- Joins a suction pad to a lifter's arm. It lets the pad tilt 5 degrees each way and slide back 12 mm.
- Distances from the glass face, along the axis:
  - tilt centre at 43 mm, in a socket bored to suit, which must fit inside a 40 mm recess in the pad;
  - a bronze bush with a 20 mm bore, from 70 to 100 mm;
  - a stop step in the arm at 113 mm. A 6 mm thick washer with a 13 mm hole rests on it, held to the plunger by an M12 locknut 14.4 mm high.
- The nut is tightened from behind, down a bore, where nothing else can hold the plunger.
- Load: 1.77 kN sideways at the tilt centre, when half the pads have failed.
- Indoors, with glass dust; 1,000 a year.

Sideways load on a sliding stem calls for a hard, smooth surface, so this is 42CrMo4, turned, with ball and stem hard chromed.

The stem is 19.9 mm, 0.1 mm under the bush's bore. With the plunger out, the load acts 27 mm in front of the bush: 1.77 kN × 27 mm = 48 Nm, or 62 MPa in the stem.

The ball is 32 mm. The socket's mouth must pass the stem at 5 degrees of tilt, which takes nearly 23 mm, so a ring more than 4 mm wide still holds the ball. Round it, 4 mm is left inside the 40 mm recess.

A shoulder at 113 mm clamps the washer. Behind it, a 9.4 mm relief lets the M12 thread run out, and the stud is 23 mm long for washer and nut. A 6 mm hexagon socket in its end takes a key through the nut's socket, so the plunger can't turn while the nut is tightened.

CAD program (CadQuery, mm):

```python
"""Plunger."""

import math
import cadquery as cq

BALL_D = 32
BALL_Z = 43
BALL_FLAT_D = 10
STEM_D, STEM_PLAY, STEM_END, STUD_D, STUD_L, RELIEF_D, RELIEF_L = 20, 0.1, 113, 12, 23, 9.4, 4
KEY_AF, KEY_DEPTH, KEY_PILOT, KEY_PILOT_DEPTH = 6, 7, 6.2, 10  # an ISO 2936 key holds the plunger through the socket that turns its nut


def revolved(*corners):
    """A round piece from its half section (radius, z)."""
    return cq.Workplane("XZ").polyline(corners).close().revolve(360, (0, 0), (0, 1))


def hexagon(across_flats, z=0):
    radius = across_flats / 2 / math.cos(math.radians(30))
    corners = [(radius * math.cos(math.radians(a)), radius * math.sin(math.radians(a))) for a in range(0, 360, 60)]
    return cq.Workplane("XY", origin=(0, 0, z)).polyline(corners).close()


def bore(diameter, depth, z):
    """A blind hole's tool that runs down from z and ends in the drill's point."""
    tip = diameter / 2 / math.tan(math.radians(59))
    return revolved((0, z), (0, z - depth - tip), (diameter / 2, z - depth), (diameter / 2, z))


ball, stem, stud, flat, end = BALL_D / 2, (STEM_D - STEM_PLAY) / 2, STUD_D / 2, BALL_FLAT_D / 2, STEM_END + STUD_L
neck, bottom = (stem, BALL_Z + math.sqrt(ball**2 - stem**2)), BALL_Z - math.sqrt(ball**2 - flat**2)
plunger = (
    cq.Workplane("XZ")
    .moveTo(flat, bottom)
    .threePointArc((ball, BALL_Z), neck)
    .lineTo(stem, STEM_END - 0.5)
    .lineTo(stem - 0.5, STEM_END)
    .lineTo(RELIEF_D / 2, STEM_END)
    .lineTo(RELIEF_D / 2, STEM_END + RELIEF_L)
    .lineTo(stud, STEM_END + RELIEF_L)
    .lineTo(stud, end - 1.5)
    .lineTo(stud - 1.5, end)
    .lineTo(0, end)
    .lineTo(0, bottom)
    .close()
    .revolve(360, (0, 0), (0, 1))
    .cut(bore(KEY_PILOT, KEY_PILOT_DEPTH, end))
    .cut(hexagon(KEY_AF, end).extrude(-KEY_DEPTH))
)

result = plunger
```
